- Covers the rear of the wrist motor at the end of a robot's forearm, and the bend where the harness enters that motor.
- Origin: the motor's axis, in the milled face of the forearm; x points away from the elbow.
- Opening: egg-shaped, radius 58 mm round the axis, drawn out to x = −148.
- Ten M4 threads at x = 58.8, 7.8, −55.9, −108.5, −149.6 with y = ±30.0, ±64.6, ±61.2, ±45.9, ±22.6 mm.
- Gasket between: 0.85 mm when squeezed.
- Standing above the face: the motor's tail, Ø74, by 15 mm; its plug socket by 26 mm, with corners 44 mm from the axis; the 16 mm harness, which comes from the elbow side, by up to 34 mm over the axis.
- Outermost part of the forearm on this side, so it meets people and obstacles first. IP67. Yearly need: 800.

The contents are tall over the motor and low toward the elbow, so the cover is a dome with a falling tail. It is 39.5 mm high over the axis, and hollow to 34 mm there, which with the gasket just clears the harness. At the height of the plug socket the hollow is still about 45 mm in radius. Both places are tight, and the casting must be checked there.

Sand casting in A356 gives this free form with one pattern, and a wall that can take a knock. The outline has a 74 mm radius round the motor and runs back to x = −170, so a rim of about 16 mm or more is left for gasket and screws.

The metal is thick in the tail, where the hollow ends before the outside does; chills there and under the crown make it freeze soundly. The first two screws on each side share a recess, and the other six have round pockets. The heads reach 10 mm above the rim, and people meet this cover first, so none may stand out of its outside. A tail that fell away right from the rim would bare the two at x = −149.6 by about 2.5 mm on their outer side, and the two at x = −108.5 by just under 1 mm. So the sides stand steep to about 12 mm above the rim, and the dome begins only there: 4 mm outward from the middle of each of these four screws, the outside is still at least 12 mm above the rim. Rim and screw seats are milled.

CAD program (build123d, mm):

```python
"""Forearm tip cover. z = 0 is its milled rim, which lies on the gasket, 0.85 above the forearm's face."""

import math
from build123d import *

STOCK = 3
CLEAR = {3: 3.4, 4: 4.5, 5: 5.5, 6: 6.6, 8: 9, 10: 11, 16: 18}
COUNTERBORE = {3: 6, 4: 8, 5: 10, 6: 11, 8: 14}
UP, DOWN = (Align.CENTER, Align.CENTER, Align.MIN), (Align.CENTER, Align.CENTER, Align.MAX)


def cos(angle):
    return math.cos(math.radians(angle))


def sin(angle):
    return math.sin(math.radians(angle))


RIM = 16
COVER_LUG = 6
SPOT_DEPTH = 1.6
SCALLOP, SCALLOP_INSET = 22, 3  # recesses for the screws: width, middle from the edge
TIP, TIP_SCREWS = (74, 96), (27, 78, 112, 136, 160)  # radius round the wrist axis, stretch toward the elbow
TIP_SCALLOP = (27, 56)  # start and arc of the recess that the first two screws of each side share
TIP_CROWN = [(-STOCK, 78, 106), (9, 74, 98), (18, 68, 86), (28, 56, 50), (35, 42, 24), (38.5, 22, 8), (39.5, 5, 2)]  # height, radius, stretch
TIP_SIDE = [(-STOCK, 74, 96), (40, 70, 92)]  # steep sides that trim the crown's foot to the outline, so that the tail is full enough to cover its screw heads
TIP_ROOM = [(-STOCK - 1, 57, 90), (8, 55, 76), (20, 50, 44), (29, 39, 24), (34, 20, 8)]


def sink(places, d, depth, above=0):
    """Flat-bottomed holes, from each place down."""
    with Locations(*[at * Pos(0, 0, above) for at in places]):
        Cylinder(d / 2, depth + above, align=DOWN, mode=Mode.SUBTRACT)


def on(at, places):
    return [at * p for p in places]


def closed(points):
    return Face(Wire(Edge.make_spline([Vector(p) for p in points], periodic=True, parameters=list(range(len(points) + 1)))))


def lofted(sections):
    with BuildPart() as part:
        loft(sections)
    return part.part


def egg_point(radius, stretch, angle):
    return radius * cos(angle) - stretch * sin(angle / 2) ** 6, radius * sin(angle)


def egg(z, radius, stretch):
    return closed([(*egg_point(radius, stretch, a), z) for a in range(0, 360, 30)])


def cast(skin, hollows):
    add(skin)
    for hollow in hollows:
        add(hollow, mode=Mode.SUBTRACT)


def tip_screws():
    return [Pos(*egg_point(TIP[0] - RIM / 2, TIP[1], side * a)) for side in (1, -1) for a in TIP_SCREWS]


def recess_along(points, height):
    """The recess in a cover's shoulder in which a group of screws stands, along the arc through three points."""
    sections = []
    for z, grow in ((COVER_LUG + SPOT_DEPTH, 0), (height + 2, height * sin(3))):
        with BuildSketch(Plane.XY.offset(z)) as section:
            with BuildLine(mode=Mode.PRIVATE):
                way = ThreePointArc(*points)
            SlotArc(way, SCALLOP + 2 * grow)
        sections.append(section.sketch.face())
    return lofted(sections)


def scallop(radius, height, arc):
    return recess_along([((radius - SCALLOP_INSET) * cos(a), (radius - SCALLOP_INSET) * sin(a)) for a in (0, arc / 2, arc)], height)


def machine_cover(screws, m):
    split(bisect_by=Plane.XY)
    sink(on(Pos(0, 0, COVER_LUG), screws), COUNTERBORE[m], 0, 3)
    sink(screws, CLEAR[m], 0, COVER_LUG)


def screw_pockets(screws):
    with Locations(*[Pos(p.position + p.position.normalized() * 2.5) * Pos(0, 0, COVER_LUG + SPOT_DEPTH) for p in screws]):
        Cone(7.5, 11, 30, align=UP, mode=Mode.SUBTRACT)


def tip_loft(rows):
    return lofted([egg(*row) for row in rows])


def tip_cover_skin():
    with BuildPart() as skin:
        add(tip_loft(TIP_CROWN))
        add(tip_loft(TIP_SIDE), mode=Mode.INTERSECT)
        screws, (start, arc) = tip_screws(), TIP_SCALLOP
        screw_pockets(screws[2:5] + screws[7:])
        recess = scallop(TIP[0], TIP_CROWN[3][0], arc)
        with Locations(Rot(0, 0, start), Rot(0, 0, -start - arc)):
            add(recess, mode=Mode.SUBTRACT)
    return skin.part


with BuildPart() as cover:
    cast(tip_cover_skin(), [tip_loft(TIP_ROOM)])
    machine_cover(tip_screws(), 4)

result = cover.part
```
